A washer is needed to keep a screw's head from rubbing on the blade that swings under it, in a pair of hairdressing shears.

- The blade has a 140° cupped seat. It starts at a 4.00 mm bore and widens to 6.8 mm, where a straight wall begins.
- The screw's head is 6.6 mm across, with a cone parallel to the seat. The gap between them is 0.6 mm along the axis.
- The screw's journal, 3.96 mm across, passes through.
- Clamping force: about 20 N in use, 39 N at most. The blade swings to and fro all day, and the movement must feel smooth, without sticking.
- Oil every day, with some water and disinfectant.
- 3,000 a year.

Smooth sliding between two steel cones, with only a drop of oil a day, calls for a plastic. PA6 slides well on steel and resists oil. It swells a little in water, which tightens the pivot slightly; I accept that because the user can reset the tension.

The washer is a hollow cone of even thickness, 0.6 mm along the axis, so it moulds without sinks and fills the gap. The bore is 4.2 mm, clear of the journal, and the outside is 6.6 mm, the same as the head.

The mould's gate leaves a stub on the rim, and the seat's wall is only 0.1 mm away. I therefore cut a flat 0.55 mm deep into one side and put the gate there, which gives the stub 0.65 mm of room. About 19 mm² of bearing face remains, so 39 N makes 2 MPa.

The part in OpenSCAD (millimetres):

```openscad
// Bearing washer.

$fn = 96;

BORE_D = 4;
BORE_LAND = 1.6;
SEAT_ANGLE = 140;
HEAD_D = 6.6;
WASHER_BORE = 4.2;
WASHER_T = 0.6;  // thickness along the axis
GATE_FLAT = 0.55;  // a flat this deep in the washer's rim keeps the gate's stub clear of the seat
SEAT_SLOPE = tan(90 - SEAT_ANGLE / 2);
GATE_X = HEAD_D / 2 - GATE_FLAT;

// Height of the cupped seat at diameter d.
function seat_z(d) = BORE_LAND + (d - BORE_D) / 2 * SEAT_SLOPE;

seat = [for (d = [WASHER_BORE, HEAD_D]) [d / 2, seat_z(d)]];

module washer() {
    rotate_extrude()
        polygon(concat(seat, [for (i = [1, 0]) seat[i] + [0, WASHER_T]]));
}

difference() {
    washer();
    translate([GATE_X, -HEAD_D, -HEAD_D])
        cube([HEAD_D, 2 * HEAD_D, 2 * HEAD_D]);
}
```
